A crane's boom rests on its upper pivot bearing through a ring round the spindle. A lip seal runs on the same ring. Heights are from the bearing cone's back, upward.

- Spindle: 119.98 mm thick up to 35 mm, then swelling in a 40 mm radius to 125.06 mm at 49 mm. This curve is highly stressed and must not be touched.
- Boom: a flat seat at 49 mm, 141 mm across, bored 125 mm.
- Seal: 140 × 180 × 15 mm, its lip about 16 mm up. It is pushed on from the bearing's end.
- A fixed cover with a 142 mm bore surrounds the ring from 20 to 26 mm.
- Load: about 28 kN along the axis, estimated, bearing thrust included.
- Motion: turns with the spindle, by hand, at about 2 rpm.
- Dusty air, 20 years.
- 150 a year.

One ring has to be a strut inside and a seal track outside. I turn it from C45 tube, 49 mm high, and grind the outside to 140 mm. At 2 rpm the lip rubs at only 0.015 m/s, so the track is left unhardened.

The end that enters the seal starts at 133 mm and reaches 140 mm over 7 mm of height. This slope spreads the lip, where a square edge could cut it or fold it back. It ends well short of the lip's place at 16 mm.

The bore is 120.1 mm, an easy slide on the spindle. Over the last 15 mm it opens to 126 mm, which keeps it clear of the curved blend. A straight bore would jam there before the ring reached its place.

The smallest face is the one on the cone: 28,000 / 2,180 = 13 MPa.

CAD program (FreeCAD, mm):

```python
"""Main neck ring."""

import FreeCAD as App
import Part
from FreeCAD import Vector
import math

BOOM_Z, FLANGE_Z = 3588, 3194
LEAD_IN, EDGE_BREAK = 1, 0.5
FLANGE_T = 25
HEAD_H = 347  # with its dust cap
SPOT_DEPTH = 1


class MAIN:
    neck = 140
    hole = 125  # in the boom, which sits on the neck ring
    neck_lead = 3.5  # a side, ISO 6194's lead-in for the seal's lip
    seat = 120  # ISO 355 bearing 32024 X
    seal_w = 15  # lip seal 140 x 180 x 15 of DIN 3760's form A


CONE_FIT = -0.02
SHANK_FIT = 0.06  # H7/r6 in the boom
BLEND_R = 40  # from shank to cone seat, where the moment is greatest
LIP_SLOPE = 2  # a lip's lead-in is so many times as long as it is high
SLEEVE_PLAY = 0.1
SEAL_GAP = 4  # between outer seal and cone
DUST_T = 6
HEAD_Z = FLANGE_Z + FLANGE_T
DUST_Z = HEAD_Z + HEAD_H - DUST_T
MAIN.shank = MAIN.hole + SHANK_FIT
MAIN.blend_l = math.sqrt(BLEND_R ** 2 - (BLEND_R - (MAIN.shank - MAIN.seat - CONE_FIT) / 2) ** 2)
MAIN.mouth = SEAL_GAP + MAIN.seal_w + LEAD_IN
MAIN.z = DUST_Z - MAIN.mouth
MAIN.ring_h = BOOM_Z - MAIN.z + SPOT_DEPTH
MAIN.neck_ring = MAIN.ring_h, MAIN.hole + 2 * EDGE_BREAK, math.ceil(MAIN.blend_l)  # from the bearing's cone to the boom, clear of the blend


def half_section(*points):
    """The half section of a round piece, from its (radius, height) corners."""
    corners = [Vector(r, 0, z) for r, z in points]
    return Part.Face(Part.makePolygon(corners + corners[:1]))


def seal_ring(p, height, mouth, mouth_l):
    """Stands on a cone's back; an outer seal runs on it. Its bore opens to mouth at the far end."""
    bore, track = (p.seat + SLEEVE_PLAY) / 2, p.neck / 2
    section = half_section((bore, LEAD_IN), (bore + LEAD_IN, 0), (track - p.neck_lead, 0), (track, LIP_SLOPE * p.neck_lead),
                           (track, height - LEAD_IN), (track - LEAD_IN, height), (mouth / 2, height), (bore, height - mouth_l))
    return section.revolve(Vector(0, 0, 0), Vector(0, 0, 1), 360)


result = seal_ring(MAIN, *MAIN.neck_ring)
Part.show(result)
```
